Bolted to the rear end of a moving slide, this part carries what meets the stops and trips the switches. Datum: slide's end face, centre line, housing foot.

Slide end: 42 wide, z 54.5 to 68.5, M6 threads at y ±13.5, z 59, for screws of class 12.9 tightened to 14 N m, and at y 0, z 58 a reamed hole for the striker's 4 mm pilot, which centres the block. To be carried:
- a 6 mm striker shank at y 0, z 58
- an adjustable M10 x 1 stud at y 25, z 42.5, with a clamp bush, 11.8 across and 4.2 thick (4.5 at its heel), at y 15 on the front face and an M5 screw from behind
- a magnet, 6 x 12 mm, close to switches at y 46.3, z 25.5 and 31.5

The top needs four M3 threads, 4 mm deep, at y ±6, 3.5 and 13.5 mm behind the slide's end.

It travels 90 mm between rails at y ±22.2, below a ledge at z 50.5 (y over 24.5) and inside a wall at y 34.5, with a 3 mm splay at 45° in the corner between them. Screw heads reach z 34.3 where y is under 24; beyond that, stay above z 24.4. There is 26 mm of length.

The stud pushes with up to 163 N, motor force and weight together; a failed stop brings 8 kg at 0.8 m/s. 400 a year.

The stud lies under the ledge while the bolts lie above it, so the block becomes an arm that reaches down and across. It clears the ledge by 0.8 mm, the wall by 1 mm and the screw heads below by 1.2 mm. A 3.2 mm radius eases the inner corner where the arm leaves the body.

7075-T6 suits the stud's thread, which takes the blows over the full 18 mm of length. Being aluminium, it also doesn't short-circuit the magnet's field. The magnet sits at z 30.5, in a finger that hangs from the arm to z 26.2 beside the switches.

The M6 heads sink 7 mm, which leaves 11 mm of metal under them. The bush seat lies on the front, struck side, beside the stud's thread, with 0.3 mm of room under the bush, except at its heel, for drawing the clamp tight.

The near side ends at z 53 and slopes down to the arm, since nothing is carried there. The outline is milled from the rear, then the seat face and the top.

The model, in CadQuery:

```python
"""Tail block. Its arm reaches under the far ledge and carries the outward stop; being aluminium, it doesn't shunt the switching magnet."""

from math import radians, tan
import cadquery as cq

PITCH = {3: 0.5, 4: 0.7, 5: 0.8, 6: 1, 8: 1.25}
DRILL_POINT = 140
PRESS = 0.02


class HoleSize:
    """d to depth, tapped if it has a pitch; seat is a counterbore (diameter, depth), lead the chamfer at its mouth."""

    def __init__(self, d, depth, pitch=0, through=False, seat=(), lead=0.3):
        self.d = d
        self.depth = depth
        self.pitch = pitch
        self.through = through
        self.seat = seat
        self.lead = lead

    @property
    def core(self):
        return round(self.d - self.pitch + 0.001, 1) if self.pitch else self.d

    @property
    def drilled(self):
        return self.depth if self.through else self.depth + 3 * self.pitch


def tapped(d, depth):
    return HoleSize(d, depth, PITCH[d])


# turns about Y
TOP = 0
FRONT = -90
REAR = 90
SIDES = (-1, 1)
SLIDE_W = 42
TAIL_L, TAIL_TOP, TAIL_KNEE_Z, TAIL_R = 18, 68.3, 53, 3.2
ARM_Y, ARM_HEEL_Y, ARM_Z, ARM_TOP, ARM_CHAMFER = 33.5, 6, 35.5, 49.7, 2.4
FINGER_Y, FINGER_Z, FINGER_CHAMFER = 25, 26.2, 1.5  # hangs from the arm and holds the switching magnet beside the switches
TAIL_SCREW_Y, TAIL_SCREW_Z = 13.5, 59
TAIL_BORE = HoleSize(6.6, TAIL_L, through=True, seat=(11, 7))
TAIL_THREAD, TAIL_THREADS = tapped(3, 4), [(x, s * 6, TAIL_TOP) for x in (3.5, 13.5) for s in SIDES]
STOP_D = 10
STOP_PITCH = 1
OUTWARD_Y = 25
OUTWARD_Z = 42.5
STRIKER_Z = 58
STRIKER_D = 6
STRIKER_SEAT = HoleSize(STRIKER_D - PRESS, TAIL_L, through=True)
BUSH_D = 11.8
BUSH_T = 4.2
BUSH_OFFSET = 10
BUSH_DRAW = 0.3
BUSH_SEAT = (BUSH_D + 0.2, BUSH_T + BUSH_DRAW)
SWITCH_MAGNET_D, SWITCH_MAGNET_L, SWITCH_MAGNET_AT = 6, 12, ((FINGER_Y + ARM_Y) / 2, 30.5)
SWITCH_MAGNET_SEAT = HoleSize(0, 0, seat=(SWITCH_MAGNET_D + 0.1, SWITCH_MAGNET_L), lead=0.2)


def drilled(size):
    """A hole of the given size, from the origin into -z."""
    mouth = (size.seat[0] if size.seat else size.d) / 2
    outline = [(0, 0), (mouth + size.lead, 0), (mouth, -size.lead)]
    if size.seat:
        outline += [(mouth, -size.seat[1]), (size.d / 2, -size.seat[1])]
    if size.d:
        outline += [(size.d / 2, -size.depth)]
        if size.drilled > size.depth:
            outline += [(size.core / 2, -size.depth), (size.core / 2, -size.drilled)]
        outline += [(0, -size.drilled - (0 if size.through else size.core / 2 / tan(radians(DRILL_POINT / 2))))]
    return cq.Workplane("XZ").polyline(outline).close().revolve(360, (0, 0), (0, 1))


def drill(body, size, side, points):
    tool = drilled(size).rotate((0, 0, 0), (0, 1, 0), side)
    for point in points:
        body = body.cut(tool.translate(point))
    return body


def stop_thread(length):
    return HoleSize(STOP_D, length, STOP_PITCH, through=True)


def clamp_bore(length):
    return HoleSize(5.5, length, through=True, seat=BUSH_SEAT, lead=0.2)


STOP_MOUTH = HoleSize(STOP_D, STOP_PITCH, through=True)

half = SLIDE_W / 2
block = (
    cq.Workplane("YZ")
    .polyline([
        (-half, TAIL_TOP), (-half, TAIL_KNEE_Z), (ARM_HEEL_Y, ARM_Z), (FINGER_Y, ARM_Z),
        (FINGER_Y, FINGER_Z + FINGER_CHAMFER), (FINGER_Y + FINGER_CHAMFER, FINGER_Z),
        (ARM_Y - FINGER_CHAMFER, FINGER_Z), (ARM_Y, FINGER_Z + FINGER_CHAMFER),
        (ARM_Y, ARM_TOP - ARM_CHAMFER), (ARM_Y - ARM_CHAMFER, ARM_TOP), (half, ARM_TOP), (half, TAIL_TOP),
    ])
    .close()
    .extrude(TAIL_L)
    .edges(
        cq.selectors.NearestToPointSelector((TAIL_L / 2, half, ARM_TOP))
        + cq.selectors.NearestToPointSelector((TAIL_L / 2, FINGER_Y, ARM_Z))
    )
    .fillet(TAIL_R)
)
block = drill(block, TAIL_BORE, REAR, [(TAIL_L, s * TAIL_SCREW_Y, TAIL_SCREW_Z) for s in SIDES])
block = drill(block, STRIKER_SEAT, REAR, [(TAIL_L, 0, STRIKER_Z)])
block = drill(block, stop_thread(TAIL_L), FRONT, [(0, OUTWARD_Y, OUTWARD_Z)])
block = drill(block, STOP_MOUTH, REAR, [(TAIL_L, OUTWARD_Y, OUTWARD_Z)])
block = drill(block, clamp_bore(TAIL_L), FRONT, [(0, OUTWARD_Y - BUSH_OFFSET, OUTWARD_Z)])
block = drill(block, TAIL_THREAD, TOP, TAIL_THREADS)
block = drill(block, SWITCH_MAGNET_SEAT, REAR, [(TAIL_L, *SWITCH_MAGNET_AT)])

result = block
```
